Microplates are held at 55 °C while a microscope looks at them from below. This part is the warm surface under the plate. Datum: the objective turret's axis and the stage deck's top; x right, y back.

- **Supports:** insulating spacers 7 high, over M3 threads at x -78 and 108, y -55 and 257.
- **Heaters:** two foils glued underneath, 194 x 173 and 194 x 121, 30 W each, up to 70 °C.
- **Objectives:** six, up to 23 across, on a 40 mm radius at 60° steps, the first at (0, 40). All rise together, the longest through this surface, and sink before the turret turns.
- **Lens:** 12 across, 3 thick, glued in at (0, 103).
- **Carrier:** its underside passes 13 above the deck.
- **Guides:** their blocks leave x -91 to 121 free.

It carries only itself, foils and lens. Stray light disturbs the readings, and spills get wiped up with ethanol. We build 600 instruments a year, with one in each.

Even warmth matters more than strength here, so the floor is aluminium, which spreads the foils' 60 W sideways and around the holes. A 3 mm sheet, laser-cut, puts the top 10 mm above the deck and leaves 3 mm under the carrier. Black anodising cuts reflections.

- **Outline:** 200 x 330 mm covers both foils and stays about 6 mm clear of the guide blocks.
- **Objective holes:** six of 25 mm, 1 mm clear all round a 23 mm objective. Because the turret sinks before turning, separate holes are enough. A ring-shaped slot would cut out much more of the warm surface. Between neighbouring holes 15 mm of metal remains to carry heat.
- **Lens seat:** a 12.2 mm hole, as deep as the lens is thick, so nothing stands proud.
- **Screw holes:** four of 3.4 mm. From 20 to 70 °C the 363 mm diagonal between them grows by 363 x 23e-6 x 50 = 0.42 mm. The play of M3 screws in these holes takes up 0.4 mm, and the deck below warms and grows a little too. The sheet can therefore grow without bowing.

Liquid can still fall through the objective holes.

The part in CadQuery (millimetres):

```python
"""Heated floor.

The origin lies 30 right of the turret's axis and 135 behind it, on the sheet's underside, 7 above the deck.
"""

import cadquery as cq

CLEAR = {2.5: 2.9, 2.9: 3.4, 3: 3.4, 4: 4.5, 6: 6.6}  # clearance holes
HEAT_T, HEAT_X = 3, (-115, 85)
HEAT_Y = (-200, 130)
HEAT_HOLES = [(x, y) for x in (HEAT_X[0] + 7, HEAT_X[1] - 7) for y in (-190, 122)]
SCOPE = (-30, -95)  # the objective in use
TURRET_R = 40
TURRET = (SCOPE[0], SCOPE[1] - TURRET_R)
MONO_HEAD = (SCOPE[0], -32)
COLLECTOR_D = 12

result = (
    cq.Workplane("XY")
    .moveTo(sum(HEAT_X) / 2, sum(HEAT_Y) / 2)
    .rect(HEAT_X[1] - HEAT_X[0], HEAT_Y[1] - HEAT_Y[0])
    .extrude(HEAT_T)
    .edges("|Z")
    .fillet(3)
    .faces(">Z")
    .workplane(origin=(0, 0, HEAT_T))
    .pushPoints(HEAT_HOLES)
    .hole(CLEAR[3])
    .pushPoints([MONO_HEAD])
    .hole(COLLECTOR_D + 0.2)
    .center(*TURRET)
    .polarArray(TURRET_R, 90, 360, 6)
    .hole(25)  # the turret sinks before it turns
)
```
